Quantity first: 50,000 a year, one per servo. This pinion joins the second wheel of the train to the third, and carries its own wheel. It turns at about 720 rpm unloaded and stands still under 206 N of tooth force at stall.

Measure from the mouth of the lower bush. Both bushes are 2.01 mm in bore and 2.4 mm deep; the upper one's mouth faces down at 5.85. The pinion's own wheel is pressed on from 0.35 to 2.35, and its hole can be broached to suit. The driven wheel lies from 2.7 to 5.5, with 50 teeth of module 0.3, shift -0.171, on an axis 9.3 mm away. The ratio is about 4.5. The shaft should float 0.15 mm endwise. All of it is greased.

Eleven teeth give 4.55:1. A shift of 0.7 keeps so small a pinion from being undercut and thickens its roots; it comes out 4.26 mm over the tips and 2.97 mm at the roots.

Bored for a 2 mm pin, it would keep less than 0.5 mm of wall under the teeth. So it is solid and turns on its own ends: pivots of 1.995 mm, 2.2 mm long, with 0.015 mm of play in the bushes. The toothed part is 5.7 mm long, which leaves the 0.15 mm of float.

Over the lowest 2.35 mm the teeth are ground down to 3.7 mm and chamfered. There they key into the wheel's hole, and the step above is the wheel's stop. The flanks see about 2,250 MPa at stall, so I use 16MnCr5, turned with both pivots in line, hobbed, case-hardened and ground.

CAD program (build123d, mm):

```python
"""Second pinion. Solid, with a pivot at each end."""

import math
from collections import namedtuple
from build123d import *

LEAD_IN = 0.3
Gear = namedtuple("Gear", "module teeth shift backlash topping", defaults=(0, 0))
PRESSURE_ANGLE = 20
PINION_2 = Gear(0.3, 11, 0.7, topping=0.1)
END_PLAY = 0.15
GEAR_GAP = END_PLAY + 0.2  # between gears that pass each other: 0.2 is left when a shaft has floated
WHEEL_1_T, WHEEL_2_T, WHEEL_3_T, OUTPUT_WHEEL_T = 0.8, 1.2, 2.8, 4.6
WHEEL_1_Z = 24.5
WHEEL_2_Z = WHEEL_1_Z + WHEEL_1_T + GEAR_GAP
OUTPUT_Z = WHEEL_2_Z + WHEEL_2_T + GEAR_GAP  # the third pinion begins here too
WHEEL_3_Z = OUTPUT_Z + OUTPUT_WHEEL_T + GEAR_GAP
SEATS_Z = WHEEL_3_Z + WHEEL_3_T + GEAR_GAP  # the mouths of the top cover's bushes and of its bearing's seat
PINIONS_TOP = SEATS_Z - END_PLAY
BELL_WEB = 2.0
BELL_TOP = WHEEL_3_Z - GEAR_GAP
PINION_2_Z = BELL_TOP - BELL_WEB - GEAR_GAP
PINION_2_L = PINIONS_TOP - PINION_2_Z
Stub = namedtuple("Stub", "d length lead_in bore")  # a pinion's teeth are ground down to d where its wheel sits; the wheel's bore clears their roots
STUB_2 = Stub(3.7, BELL_TOP - PINION_2_Z, LEAD_IN, 3.1)
PIN_D = 2.0
PIVOT_D, PIVOT_L = PIN_D - 0.005, 2.2  # the second pinion is cut on its own shaft, whose ends run in two bushes
UP = (Align.CENTER, Align.CENTER, Align.MIN)


def polar(radius, degrees):
    return radius * math.cos(math.radians(degrees)), radius * math.sin(math.radians(degrees))


def from_above(x, z):
    return Location((x, 0, z), (180, 0, 0))


def tip_d(gear):
    return gear.module * (gear.teeth + 2 + 2 * gear.shift - 2 * gear.topping)


def root_d(gear):
    return gear.module * (gear.teeth - 2.5 + 2 * gear.shift)


def flank(gear, outside):
    """Points up one flank, from root to tip, as (radius, degrees from the middle of the tooth)."""
    pressure = math.radians(PRESSURE_ANGLE)
    base, root = gear.module * gear.teeth / 2 * math.cos(pressure), root_d(gear) / 2
    half = (math.pi / 2 + 2 * gear.shift * math.tan(pressure) - gear.backlash / gear.module) / gear.teeth + math.tan(pressure) - pressure
    first, last = (math.sqrt(max((r / base) ** 2 - 1, 0)) for r in (root, outside / 2))
    rolls = [first + (last - first) * math.sqrt(k / 4) for k in range(5)]
    involute = [(base * math.hypot(1, t), math.degrees(half - t + math.atan(t))) for t in rolls]
    return [(root, involute[0][1])] * (root < base) + involute


def toothed(gear, outside=None):
    """The outline of an involute gear with one tooth on +x; outside cuts the teeth down to that diameter."""
    side, pitch = flank(gear, outside or tip_d(gear)), 360 / gear.teeth
    (root, foot), (tip, land) = side[0], side[-1]
    with BuildSketch() as outline:
        with BuildLine(mode=Mode.PRIVATE) as tooth:
            for hand in (-1, 1):
                points = [polar(r, hand * a) for r, a in side]
                Spline(points[-5:])
                if len(points) > 5:
                    Line(points[:2])
            CenterArc((0, 0), tip, -land, 2 * land)
            CenterArc((0, 0), root, foot, pitch - 2 * foot)
        make_face([edge.rotate(Axis.Z, k * pitch) for k in range(gear.teeth) for edge in tooth.edges()])
    return outline.sketch


def pinion_teeth(gear, length, stub, stub_on_top):
    """At one end the teeth are ground down and chamfered, to key the pinion into its wheel."""
    with BuildPart() as blank:
        Cylinder(stub.d / 2, stub.length, align=UP)
        chamfer(blank.edges().group_by(Axis.Z)[0], stub.lead_in)
        with Locations((0, 0, stub.length)):
            Cylinder(tip_d(gear), length - stub.length, align=UP)
    with BuildPart() as teeth:
        extrude(toothed(gear), amount=length, dir=(0, 0, 1))
        with Locations(from_above(0, length) if stub_on_top else Location()):
            add(blank.part, mode=Mode.INTERSECT)
    return teeth.part


with BuildPart() as pinion:
    with Locations((0, 0, -PIVOT_L)):
        Cylinder(PIVOT_D / 2, PINION_2_L + 2 * PIVOT_L, align=UP)
    chamfer(pinion.edges().filter_by(GeomType.CIRCLE), LEAD_IN)
    add(pinion_teeth(PINION_2, PINION_2_L, STUB_2, False))

result = pinion.part
```
